- Gives a four-wheel classroom robot car its grip. The car has no steering and turns by skidding its wheels sideways.
- Axle height: 32.5 mm above the floor.
- Rim, measured from the wheel's mid-plane: a band 20.2 mm wide and 0.8 mm high in the middle, and on each side of it a seat 51.5 mm across, out to 12.5 mm.
- The chassis plate's edge runs 14.5 mm from the mid-plane, on the inner side.
- Load: 2 N standing, 4 N on uneven ground; 0.11 N m at stall.
- Smooth indoor floors, friction of 0.8 or more wanted.
- Fitted by hand without glue, and replaceable.
- We need 20,000 a year.

Skidding turns make the tread's shape matter. A flat tread 25 mm wide could stand on either edge. This one is part of a sphere round the wheel's centre, 65 mm across and 1.1 mm lower at 8.5 mm from the middle, so the car stands on the middle of the tread. The width leaves 2 mm to the chassis plate.

Natural rubber grips smooth floors well. The tyre is hollow with 2.5 mm walls, so it can give a little under 4 N; how much is to be tested. Its seat is moulded 0.6 mm smaller in radius than the rim's, a stretch of 2.4%, which holds it without glue. Bevels on the inner edges help it over the rim, and the sidewalls, 20 mm apart, grip the band.

The tread has 44 S-shaped cross grooves 0.8 mm deep, which leave 1.7 mm of wall, and five shallower rings. It is pressed round a loose core ring and stripped off it; outward-moving segments form the grooves.

CAD program (CadQuery, mm):

```python
"""Tyre."""

import math
import cadquery as cq

TYRE_D, TYRE_W, TYRE_SHOULDER = 65, 25, 4
TYRE_WALL = 2.5
TYRE_STRETCH = 0.6  # radial, on the rim's seat
RING_GROOVES = [(0, 0.8), (-3.6, 0.5), (3.6, 0.5), (-7.7, 0.5), (7.7, 0.5)]  # place, width
RING_DEPTH, CROSS_DEPTH, CROSS_W, CROSS_GROOVES = 0.5, 0.8, 0.6, 44
CROSS_SWEEP = [(2.2, 13), (2.2, 7.7), (1.2, 3.6)]  # half of the S: along the tread, across it
RIM_R = 25.75


def tyre_body(inset, angle=360):
    """The tyre's body, inset from its skin: a spherical crown with round shoulders."""
    bore = RIM_R - TYRE_STRETCH
    crown, side = TYRE_D / 2 - inset, TYRE_W / 2 - inset
    # centre of the shoulder's arc, and where that arc meets the crown
    z = TYRE_W / 2 - TYRE_SHOULDER
    x = math.sqrt((TYRE_D / 2 - TYRE_SHOULDER) ** 2 - z * z)
    k = crown / (TYRE_D / 2 - TYRE_SHOULDER)
    return (
        cq.Workplane("XZ")
        .moveTo(bore, -side)
        .lineTo(x, -side)
        .tangentArcPoint((k * x, -k * z), relative=False)
        .threePointArc((crown, 0), (k * x, k * z))
        .tangentArcPoint((x, side), relative=False)
        .lineTo(bore, side)
        .close()
        .revolve(angle, (0, 0, 0), (0, 1, 0))
    )


sweep_line = CROSS_SWEEP + [(-u, -z) for u, z in CROSS_SWEEP[::-1]]
cross_groove = (
    cq.Workplane("YZ")
    .workplane(offset=RIM_R + 1.5)
    .polyline(
        [(CROSS_W / 2 - u, z) for u, z in sweep_line]
        + [(-CROSS_W / 2 - u, z) for u, z in sweep_line[::-1]]
    )
    .close()
    .extrude(TYRE_D / 2 - RIM_R)
    .cut(tyre_body(CROSS_DEPTH, 60).rotate((0, 0, 0), (0, 0, 1), -30))
)

tyre = (
    tyre_body(0)
    .faces("<Z or >Z")
    .edges(cq.selectors.RadiusNthSelector(0))
    .chamfer(TYRE_STRETCH)  # lead-in of the beads
    .cut(tyre_body(TYRE_WALL))
)
for z, width in RING_GROOVES:
    x = math.sqrt((TYRE_D / 2) ** 2 - z * z) - RING_DEPTH
    ring = (
        cq.Workplane("XZ")
        .polyline([(x, z - width / 3), (x + 1, z - width), (x + 1, z + width), (x, z + width / 3)])
        .close()
        .revolve(360, (0, 0, 0), (0, 1, 0))
    )
    tyre = tyre.cut(ring)

cross_grooves = (
    cq.Workplane("XY")
    .polarArray(0, 0, 360, CROSS_GROOVES)
    .eachpoint(lambda loc: cross_groove.val().moved(loc))
)
tyre = tyre.rotate((0, 0, 0), (0, 0, 1), 180 / CROSS_GROOVES).cut(cross_grooves)

result = tyre
```
